- Three of these carry a small equipment deck above the moving carriage of a gripper.
- Datum: the carriage plate's top face. The deck's underside is at height 113.
- Posts stand at (14,−40), (−45,41) and (40,41) from the carriage's centre. Each meets a 6.6 mm hole in the carriage plate and another in the deck.
- The deck with its air block, fieldbus block and hoses weighs about 1 kg. Allow for knocks of ten times gravity at the ends of the stroke.
- Leads, 3 to 5.5 mm thick, are tied to the posts and must not chafe.
- The deck must come off from above without loosening the posts.
- Dry hall, 5 to 40 °C.
- 30 a year.

Leads are tied to these posts, so they are round and smooth: 16 mm drawn aluminium bar, cut to 113 mm and anodised black. The ends are faced, because all three lengths must agree for the deck to sit flat, and get 0.5 mm chamfers.

Each end has its own M6 thread, 14 mm deep. One screw comes up through the carriage and one down through the deck, so the deck lifts off while the posts stay.

Knocks of ten times gravity put about 100 N on the deck, or 33 N a post. Taken sideways over 113 mm, that is 3.8 Nm on 402 mm³, or 9 N/mm². A thinner bar would bear it too, but 16 mm leaves a 5 mm wall round the M6 thread and a broad foot on the plate.

The part in FreeCAD (millimetres):

```python
"""Deck post."""

import math
import FreeCAD as App
import Part
from FreeCAD import Vector

UP = Vector(0, 0, 1)
DOWN = Vector(0, 0, -1)
PITCH = {3: 0.5, 4: 0.7, 5: 0.8, 6: 1, 8: 1.25, 10: 1.5}
THREAD_L = {3: 8, 4: 11, 5: 11, 6: 14, 8: 16, 10: 21}  # usual depths of blind threads
LEAD_IN = 0.5
LOWER_T = 20
LOWER_Z = 170
LOWER_TOP = LOWER_Z + LOWER_T
DECK_Z = 303
DECK_POST_D = 16


def bore(places, d, depth):
    """Flat-bottomed holes of one size."""
    return [Part.makeCylinder(d / 2, depth, at, -z_dir) for at, z_dir in places]


def drilled(places, d, depth):
    """The same, ending in the drill's point."""
    point = d / 2 / math.tan(math.radians(59))
    return [
        Part.makeCylinder(d / 2, depth, at, -z_dir).fuse(
            Part.makeCone(d / 2, 0, point, at - z_dir * depth, -z_dir)
        )
        for at, z_dir in places
    ]


def core_depth(m, depth):
    return depth + 2.5 * PITCH[m]


def tapped(places, m, depth=None):
    """Blind tapped holes: the thread, and the core hole under it."""
    depth = depth or THREAD_L[m]
    return bore(places, m, depth) + drilled(places, round(m - PITCH[m], 1), core_depth(m, depth))


d = DECK_POST_D
length = DECK_Z - LOWER_TOP
m = 6
edge = LEAD_IN

bar = Part.makeCylinder(d / 2, length)
bar = bar.makeChamfer(edge, [e for e in bar.Edges if isinstance(e.Curve, Part.Circle)])
for tool in tapped([(Vector(0, 0, length), UP), (Vector(0, 0, 0), DOWN)], m):
    bar = bar.cut(tool)

result = bar.removeSplitter()
Part.show(result)
```
